- Stiffens the bottom and carries the side deck of a small planing boat, one at y = 268 and one at y = -268. x = 0 at the transom, bow negative; z up.
- Stands between bulkhead faces at x = -1238 and -554.
- The ASA bottom below it lies at about z = 43 aft and 61 forward, and slopes across. From x = -610 to about -558 a lap stands 3 higher.
- Deck underside: z = 228 aft, 242 at x = -800, 233 forward. A strap 3 thick hangs under it from x = -995 to -925.
- Foam blocks pass through it at z = 98 to 188, from x = -1238 to -908 and from -884 to -554; they can be bonded.
- Two cross beams, 4 thick, rest in it at z = 214, centred on x = -812 and -716.
- Bilge water must cross at x = -900.
- Loads: 1.15 N/mm from slamming; 300 N on the deck.
- Damp salt air. 80 a year.

The plate has to follow a curved bottom and a kinked deck, which a laser cuts as easily as a straight edge. It is 4 mm ASA, the same plastic as the bottom, so one adhesive suits both and they expand together.

The foot is cut square and stands about 0.6 off the skin at its nearer corner. Adhesive fills the wedge, so the same plate serves port and starboard. The head stays 1.5 below the deck and steps down under the strap.

Two windows take the foam. They leave chords 36 to 56 deep above and below, and 26 under the beams' slots, joined by only 24 mm of web, so the bonded blocks must carry the shear between them. That bond is the weak spot to test.

Slots of 4.2, open at the top, take the beams. A half-round of radius 8 drains the foot. Eleven holes of 24 save weight in the lower chord and leave 12 below the windows.

The part in build123d (millimetres):

```python
"""Fore bilge stringer, drawn lying flat: X is the boat's x, Y is the boat's z, and the thickness runs along Z from 0."""

import functools
import math
from build123d import *

LENGTH = 2200
SKIN = 3
BOND = 0.12
BED = 1.5  # plates stand this far off the formed skins, on a bead of adhesive that takes up the forming's scatter
LAP_GAP = 0.8  # from the top of the hull's flange to the deck's skirt; their drafts open it downward, and a bead fills it
FOOT_BED = 0.5
HALF_BEAM, SHOULDER_X, STEM_HALF = 388, -800, 8  # parallel aft of the shoulder, a parabola ahead of it
CHINE_Z, CHINE_RISE_X, CHINE_STEM_Z = 72, -960, 155
TUMBLEHOME, FLANGE_DRAFT = 1.5, 1.2
DECK_LINE = [(-LENGTH, 200), (-1570, 233), (SHOULDER_X, 247), (-108, 207), (0, 157)]  # crown height at each knuckle
CROWN = 0.6
BEVEL = 2.5
KEEL_LINE = [(-2180, 66, 9), (-2140, 34, 9), (-2100, 15, 9), (-2040, -1, 9), (-1880, -17, 9), (-1700, -27, 9), (-1450, -35, 9), (-1200, -33, 12), (-900, -17, 50), (-660, -1, 91), (-620, 0, 94)]  # x, z, half width of the keel flat
BILGE_R, CHINE_DROP = 9, 4
STRAKE_AT, STRAKE_W = 0.5, 0.05  # shares of the bottom's width
STRAKE_LINE = [(-2180, 0.1), (-1750, 0.1), (-1400, 0.9), (-620, 0.9)]  # how level the strake's underside lies
FLANGE_AFT_Z, FLANGE_STEM_Z = 100, 180  # top of the hull's bonding flange
NOSE_X = -2155  # the skins end inside the fender
DECK_SEAM_X = CHINE_RISE_X  # two lengths fit the router's table
HULL_SEAM_X, HULL_LAP, JOGGLE = -570, 40, 12  # the stern length laps inside the fore length
LAP_RELIEF = 1.5  # its chine is rounded this much more there, to clear the scatter of the formed corner
STRAP_W, STRAP_T = 70, 3


def blend(rows, x, column=1):
    """The value at x on a fair curve that runs through the rows and never overshoots them."""
    x = min(max(x, rows[0][0]), rows[-1][0])
    rates = [(b[column] - a[column]) / (b[0] - a[0]) for a, b in zip(rows, rows[1:])]
    slopes = [rates[0], *(2 * p * q / (p + q) if p * q > 0 else 0 for p, q in zip(rates, rates[1:])), 0]
    k = max(i for i, row in enumerate(rows[:-1]) if row[0] <= x)
    h = rows[k + 1][0] - rows[k][0]
    t = (x - rows[k][0]) / h
    return (1 + 2 * t) * (1 - t) ** 2 * rows[k][column] + t * (1 - t) ** 2 * h * slopes[k] + t * t * (3 - 2 * t) * rows[k + 1][column] + t * t * (t - 1) * h * slopes[k + 1]


def tan(degrees):
    return math.tan(math.radians(degrees))


def spaced(first, last, count):
    return [first + (last - first) * k / (count - 1) for k in range(count)]


def side_y(x, z, inset=0.0):
    """Half breadth of the topsides, or of a face that lies inset inside them."""
    u = max(SHOULDER_X - x, 0) / (LENGTH + SHOULDER_X)
    taper = 2 * (HALF_BEAM - STEM_HALF) * u / (LENGTH + SHOULDER_X)
    return round(HALF_BEAM - (HALF_BEAM - STEM_HALF) * u * u - inset * math.hypot(1, taper), 4) - (z - CHINE_Z) * tan(TUMBLEHOME)


def chine_z(x):
    return CHINE_Z + (CHINE_STEM_Z - CHINE_Z) * max(CHINE_RISE_X - x, 0) / (LENGTH + CHINE_RISE_X)


FLANGE_SLOPE = (FLANGE_STEM_Z - FLANGE_AFT_Z) / (HULL_SEAM_X - NOSE_X)


def flange_z(x):
    return FLANGE_AFT_Z + FLANGE_SLOPE * max(HULL_SEAM_X - x, 0)


def deck_slope(panel):
    (xa, za), (xb, zb) = DECK_LINE[panel], DECK_LINE[panel + 1]
    return (zb - za) / (xb - xa)


def deck_panel(x):
    return max(k for k in range(len(DECK_LINE) - 1) if k == 0 or DECK_LINE[k][0] <= x)


def deck_z(x, inset=0.0, panel=None):
    panel = deck_panel(x) if panel is None else panel
    return DECK_LINE[panel][1] + deck_slope(panel) * (x - DECK_LINE[panel][0]) - inset * math.hypot(1, deck_slope(panel))


def hull_lines(x):
    """Half a section of the bottom's outside as (y, z): keel flat, strake, chine and the flange, run on 30 above its top."""
    keel_z, keel_y = blend(KEEL_LINE, x), blend(KEEL_LINE, x, 2)
    top, chine = flange_z(x), chine_z(x) - CHINE_DROP
    top_y = side_y(x, top, SKIN + LAP_GAP)
    chine_y = top_y - (top - chine) * tan(FLANGE_DRAFT)
    run, rise = chine_y - keel_y, chine - keel_z
    outer = (keel_y + run * (STRAKE_AT + STRAKE_W), keel_z + rise * (STRAKE_AT + STRAKE_W / 2))
    inner = (keel_y + run * STRAKE_AT, outer[1] - rise * STRAKE_W * (1 - blend(STRAKE_LINE, x)))
    return [(0, keel_z), (keel_y, keel_z), inner, outer, (chine_y, chine), (top_y + 30 * tan(FLANGE_DRAFT), top + 30)]


def hull_points(x, inset):
    """The same as (y, z, corner radius), moved inward by inset square to the skin."""
    here, aft, fore = hull_lines(x), hull_lines(x + 2), hull_lines(x - 2)
    normals = [Vector(a[1] - b[1], b[0] - a[0]).normalized() for a, b in zip(here, here[1:])]
    out = []
    for k in range(1, len(here)):
        lean = (Vector(aft[k]) - Vector(fore[k])) / 4
        m, n = normals[k - 1], normals[min(k, len(normals) - 1)]
        dm, dn = (inset * math.hypot(1, lean.dot(v)) for v in (m, n))
        if k in (1, 4):
            det = m.X * n.Y - m.Y * n.X
            shift = Vector(dm * n.Y - dn * m.Y, dn * m.X - dm * n.X) / det
        else:
            shift = (m + n) * ((dm + dn) / 2 / (1 + m.dot(n)))
        out.append((here[k][0] + shift.X, here[k][1] + shift.Y, max(BILGE_R - inset, 2) if k in (1, 4) else 0))
    return out


def outline(points, plane=Plane.XY):
    """A closed wire on the plane through (u, v, edge, sweep). edge rounds that corner, or chamfers it if negative; sweep is the radius of an arc that leads to it."""
    points = [(*p, 0, 0)[:4] for p in points]
    corners = []
    for before, (u, v, edge, _), after in zip(points[-1:] + points[:-1], points, points[1:] + points[:1]):
        p = Vector(u, v)
        a, b = (Vector(before[:2]) - p).normalized(), (Vector(after[:2]) - p).normalized()
        half = math.acos(max(-1, min(1, a.dot(b)))) / 2
        if edge > 0:
            corners.append([p + a * (edge / math.tan(half)), p + (a + b).normalized() * (edge / math.sin(half) - edge), p + b * (edge / math.tan(half))])
        else:
            corners.append([p - a * edge, p - b * edge] if edge else [p])
    runs = []
    for corner, following, (*_, sweep) in zip(corners, corners[1:] + corners[:1], points[1:] + points[:1]):
        a, b = corner[-1], following[0]
        rise = sweep - math.copysign(math.sqrt(sweep**2 - (b - a).length ** 2 / 4), sweep) if sweep else 0
        runs += [corner, [a, (a + b) / 2 + Vector((b - a).Y, (a - b).X).normalized() * rise, b] if sweep else [a, b]]
    runs = [[plane.from_local_coords(p) for p in run] for run in runs if len(run) > 1]
    return Wire([Edge.make_three_point_arc(*run) if len(run) == 3 else Edge.make_line(*run) for run in runs])


def both_sides(half):
    return half + [(-y, z, r) for y, z, r in reversed(half)]


def station(half, x):
    return outline(both_sides(half), Plane.YZ.offset(x))


FORE_STATIONS = [-2180, -2160, -2140, -2115, -2085, -2045, -1990, -1920, -1840, -1750, -1660, -1570, -1480, -1390, -1300, -1210, -1120, -1040, -960, -890, -820, -760, -700, -655, -620, -590, -565, -540]


@functools.cache
def fore_hull_body(inset):
    return Solid.make_loft([station(hull_points(x, inset), x) for x in FORE_STATIONS])


@functools.cache
def stern_hull_body(inset):
    """Prismatic, with a joggle that steps in by one skin at its forward end."""
    step = inset + SKIN + BOND
    shift = inset * math.tan(math.atan((SKIN + BOND) / JOGGLE) / 2)
    full, lap = hull_points(0, inset), hull_points(0, step)
    lap[3] = (*lap[3][:2], lap[3][2] + LAP_RELIEF)
    rows = [(full, 20), (full, HULL_SEAM_X + JOGGLE + shift), (lap, HULL_SEAM_X + shift), (lap, HULL_SEAM_X - HULL_LAP - 20)]
    return Solid.make_loft([station(*row) for row in rows], ruled=True)


WEB_T = 4
AFT_BULKHEAD_X = -554
FORE_BULKHEAD_X = -1242
SLOT_PLAY = 0.2
BILGE_STRINGER_Y, LIMBER_R = 268, 8  # halves the panel between stringer and chine, and carries the side deck
BILGE_LIMBERS = (-900, -40)
BEAM_X = (-814, -718)
BEAM_HALVING_Z = 214
BILGE_HOLES = [(-1075, -595, 74, 24), (-510, -70, 74, 24)]
FOAM = (330, 120, 90)
FOAM_Z = 143
FOAM_X = [AFT_BULKHEAD_X + WEB_T + FOAM[0] / 2, AFT_BULKHEAD_X - FOAM[0] / 2, FORE_BULKHEAD_X + WEB_T + FOAM[0] / 2]
FOAM_FOOT = FOAM_Z - FOAM[2] / 2


def side_deck_z(x, y):
    return deck_z(x) - (abs(y) - CROWN * side_y(x, CHINE_Z)) * tan(BEVEL)


LAP_X = HULL_SEAM_X - HULL_LAP


@functools.cache
def skin_z(x, y):
    """The height of the bond line on the inside of the bottom."""
    body = (fore_hull_body if x < LAP_X else stern_hull_body)(SKIN + BOND)
    return min(point.Z for point, _ in body.find_intersection_points(Axis((x, y, -100), (0, 0, 1))))


def on_skin(first, last, y):
    """The foot of a plate that stands fore and aft on the bottom, as (x, z); it steps over the hull's lap."""
    aft, over, end = skin_z(0, y), skin_z(HULL_SEAM_X - 1, y), min(last, LAP_X - 5)
    fore = [(x, skin_z(x, y)) for x in spaced(first, end, math.ceil((end - first) / 25) + 1)] if first < LAP_X else [(first, aft)]
    lap = [(LAP_X - 1, over), (HULL_SEAM_X + 1, over), (HULL_SEAM_X + JOGGLE + 1, aft)] if first < LAP_X < last else []
    return fore + lap + [(last, aft)] * (last > LAP_X)


def bedded(first, last, y, thickness):
    """The same for a plate with its middle at y, that lies in a bead."""
    return [(x, z + FOOT_BED) for x, z in on_skin(first, last, y + thickness / 2)]


def lightening(rows):
    """Holes along the middle of a web, about two diameters apart; a row is (first, last, height, diameter)."""
    with BuildSketch() as holes:
        for first, last, z, d in rows:
            with Locations(*[(u, z) for u in spaced(first, last, round((last - first) / (2 * d)) + 1)]):
                Circle(d / 2)
    return holes.sketch


FORE_BAY = (FORE_BULKHEAD_X + WEB_T, AFT_BULKHEAD_X)


def under_deck(x, y, gap):
    """The height of an edge that lies gap under the deck."""
    return min(deck_z(x), side_deck_z(x, y)) - SKIN - gap


def girder_head(first, last, gap=BED):
    """The upper edge of a bilge stringer as (x, z), from aft; it steps under the deck's strap."""
    y, reach, drop = BILGE_STRINGER_Y + WEB_T / 2, STRAP_W / 2 + gap, BOND + STRAP_T
    steps = [(SHOULDER_X, 0), (DECK_SEAM_X + reach, 0), (DECK_SEAM_X + reach, drop), (DECK_SEAM_X - reach, drop), (DECK_SEAM_X - reach, 0)]
    return [(x, under_deck(x, y, gap + down)) for x, down in ((last, 0), *(step for step in steps if first < step[0] < last), (first, 0))]


def bilge_stringer(first, last, head_end, limber):
    """A girder from the bottom to the deck; the buoyancy blocks are bonded in its windows."""
    tail = [(last, FOAM_FOOT), (head_end, FOAM_FOOT)] * (head_end < last)
    with BuildPart() as stringer:
        with BuildSketch():
            Polygon(*bedded(first, last, BILGE_STRINGER_Y, WEB_T), *tail, *girder_head(first, head_end), align=None)
            with Locations(*[(x, FOAM_Z) for x in FOAM_X if first < x < last]):
                Rectangle(FOAM[0], FOAM[2], mode=Mode.SUBTRACT)
            with Locations(*[(x + WEB_T / 2, BEAM_HALVING_Z) for x in BEAM_X]):
                Rectangle(WEB_T + SLOT_PLAY, FOAM[2], align=(Align.CENTER, Align.MIN), mode=Mode.SUBTRACT)
            with Locations((limber, skin_z(limber, BILGE_STRINGER_Y + WEB_T / 2))):
                Circle(LIMBER_R, mode=Mode.SUBTRACT)
            add(lightening(BILGE_HOLES), mode=Mode.SUBTRACT)
        extrude(amount=WEB_T)
    return stringer.part


result = bilge_stringer(*FORE_BAY, FORE_BAY[1], BILGE_LIMBERS[0])
```
